This slide passes an air cylinder's push and pull, up to 334 N, to the two links of a gripper over 5.7 mm of travel. Its datum is the axis of the 5 mm hardened pin, 14 mm long, that both links share; they lie one on the other, 3.8 mm thick each, with 4 mm end radii, and spread forward to either side. It runs in steel grooves 18 mm wide in the body and 18.2 mm in the cover, with 15 mm between their floors. Behind it, the cylinder's rod ends in a disc 3 mm thick with flats 12 mm apart, on a neck 9 mm across and 4.5 mm long. The rod may stand 0.3 mm off the guide's centre and must not be pushed sideways; the disc is in place first, so the slide has to drop over it from above. With the gripper fully open, the rounded horns of its two jaws, 2.5 mm in radius, stand level with the slide, 7.6 mm to either side of the pin's axis and 4.8 mm ahead of it. Quantity: 200 a year, packed in grease.

Sliding faces want to be hard and the slotted body tough, so it is 16MnCr5, milled soft, case hardened, and ground on its guide faces and in the pin hole. Ground to 17.9 × 14.85 mm, it has 0.1 mm of side play in the body's groove and 0.15 mm in height.

An 8 mm slot takes both links and leaves a 3.4 mm cheek above and below, which hold the pressed pin. The slot's floor is 4.5 mm behind the pin, clear of the link ends. It is open to the front and both sides, leaving the links free to spread. The nose is rounded and tapers back to full width, which clears the horns of the open jaws by 1.5 mm; square corners would hit them.

At the rear an upright T-slot drops over the rod's disc. It is 12.6 mm wide with a 9.6 mm neck, so the rod floats 0.3 mm each way, and 3.1 mm long for 0.1 mm of end play. The walls beside it are 2.65 mm thick. On the pull stroke they carry 167 N each, at about 25 MPa.

CAD program (CadQuery, mm):

```python
"""Crosshead. Its pin is pressed in and holds both links captive."""

from math import acos, atan2, cos, sin
import cadquery as cq

PIN_D = 5
HARD_GRIP = 0.01
LEAD = 0.3
ROOT_R = 0.5  # inside corners of the link slot
GAP = 12
GUIDE_W = 18
GUIDE_DEPTH = 1.5
FORK_CLEAR = 0.5
END_AF = 12
END_T = 3
END_NECK_D = 9
TEE_LIP, TEE_FLOAT, TEE_PLAY = 4, 0.3, 0.1  # the rod floats so far to each side; its end play
HEAD_W, HEAD_T = GUIDE_W - 0.1, GAP + 2 * GUIDE_DEPTH - 0.15
LINK_R = 4
HEAD_NOSE_R, HEAD_TAPER, HEAD_BACK, HEAD_SLOT = 5, 5, 18, 8


def chamfered_hole(d, top, bottom, lead=LEAD):
    """A through hole about z with a lead-in at both mouths, as a cutter."""
    r = d / 2
    return (
        cq.Workplane("XZ")
        .polyline([(0, bottom), (r + lead, bottom), (r, bottom + lead), (r, top - lead), (r + lead, top), (0, top)])
        .close()
        .revolve(360, (0, 0), (0, 1))
    )


def tangent(a, a_r, b, b_r):
    """Ends of the line that touches two circles, on the right of the way from a to b."""
    a, b = cq.Vector(*a), cq.Vector(*b)
    turn = atan2((b - a).y, (b - a).x) - acos((a_r - b_r) / (b - a).Length)
    normal = cq.Vector(cos(turn), sin(turn))
    return a + normal * a_r, b + normal * b_r


TEE_NECK_W, TEE_W, TEE_T = END_NECK_D + 2 * TEE_FLOAT, END_AF + 2 * TEE_FLOAT, END_T + TEE_PLAY


def tee_slot():
    """The T-slot that drops over the rod end."""
    neck = cq.Workplane("XY").box(TEE_NECK_W, 2 * TEE_LIP, 2 * HEAD_T).translate((0, HEAD_BACK, 0))
    tee = cq.Workplane("XY").box(TEE_W, TEE_T, 2 * HEAD_T).translate((0, HEAD_BACK - TEE_LIP - TEE_T / 2, 0))
    return neck.union(tee)


def crosshead_blank():
    right = tangent((0, 0), HEAD_NOSE_R, (HEAD_W / 2, HEAD_TAPER), 0)
    return (
        cq.Workplane("XY")
        .moveTo(-right[0].x, right[0].y)
        .threePointArc((0, -HEAD_NOSE_R), (right[0].x, right[0].y))
        .lineTo(HEAD_W / 2, HEAD_TAPER)
        .lineTo(HEAD_W / 2, HEAD_BACK)
        .lineTo(-HEAD_W / 2, HEAD_BACK)
        .lineTo(-HEAD_W / 2, HEAD_TAPER)
        .close()
        .extrude(HEAD_T / 2, both=True)
    )


HEAD_FLOOR = LINK_R + FORK_CLEAR

link_slot = (
    cq.Workplane("XY")
    .box(2 * HEAD_W, HEAD_W, HEAD_SLOT)
    .edges("|X")
    .fillet(ROOT_R)
    .translate((0, HEAD_FLOOR - HEAD_W / 2, 0))
)

head = (
    crosshead_blank()
    .cut(tee_slot())
    .cut(link_slot)
    .cut(chamfered_hole(PIN_D - HARD_GRIP, HEAD_T / 2, -HEAD_T / 2))
)

result = head
```
